A magnetic encoder reads a disc magnet, 6 mm across, 3 thick and magnetised across its diameter, that has to be carried on the end of a steel motor shaft. Taking the shaft's end as zero, the last 11.5 mm of the shaft are 7.98 mm across, with a flat 0.5 mm deep over the last 7 mm. The sensor board's near side is at 7.9 mm, and the magnet's face should stand 2.2 mm short of it. The encoder's housing is fitted afterwards over the carrier and has a 17.4 mm hole. Speed reaches 3600 rpm with quick reversals, the air about 100 °C, and the angle set at assembly must never slip. 30,000 a year.

The carrier must not draw off the magnet's field, so it is of brass. C360 turns quickly from bar and takes clean small threads.

It is 16 mm across, leaving 0.7 mm all round in the housing's hole, and 12.2 mm long. An 8 mm bore 7 mm deep ends in a shoulder that stops on the shaft's end, so the magnet's height needs no setting.

The magnet lies 2.5 mm deep in a 6.06 mm seat for glue and stands 0.5 mm proud, which puts its face at 5.7 mm. Its ledge is 2.7 mm from the steel shaft, so that less field is lost there. A 5 mm bore joins the two seats and lets air out while the magnet is glued in.

Two M3 holes for set screws, 90° apart and 3.5 mm from the mouth, have 4 mm of wall for thread. One screw bears on the flat, the other on the round.

The part in CadQuery (millimetres):

```python
"""Encoder hub. Its mouth is at z = 0 and the magnet's seat is at the top; the shaft's end, from which the brief measures, is at z = 7."""

import cadquery as cq

STUB_D = 8
SENSOR_HUB_D = 16
SENSOR_HUB_L = 12.2
SENSOR_HUB_BORE_L = 7
SET_SCREW_AT = 3.5
DISC_D = 6
DISC_SUNK = 2.5
VENT_D = 5
HUB_EDGE = 0.3

SET_SCREW_ANGLES = (0, 90)
DISC_SEAT_D = DISC_D + 0.06

r, edge, floor = SENSOR_HUB_D / 2, HUB_EDGE, SENSOR_HUB_L - DISC_SUNK
hub = (
    cq.Workplane("XZ")
    .polyline([
        (STUB_D / 2 + edge, 0), (r - edge, 0), (r, edge), (r, SENSOR_HUB_L - edge), (r - edge, SENSOR_HUB_L),
        (DISC_SEAT_D / 2 + edge, SENSOR_HUB_L), (DISC_SEAT_D / 2, SENSOR_HUB_L - edge), (DISC_SEAT_D / 2, floor), (VENT_D / 2, floor),
        (VENT_D / 2, SENSOR_HUB_BORE_L), (STUB_D / 2, SENSOR_HUB_BORE_L), (STUB_D / 2, edge),
    ])
    .close()
    .revolve(360, (0, 0, 0), (0, 1, 0))
)

set_screw = cq.Workplane("YZ", origin=(0, 0, SET_SCREW_AT)).circle(3 / 2).extrude(SENSOR_HUB_D)  # M3
for angle in SET_SCREW_ANGLES:
    hub = hub.cut(set_screw.rotate((0, 0, 0), (0, 0, 1), angle))

result = hub
```
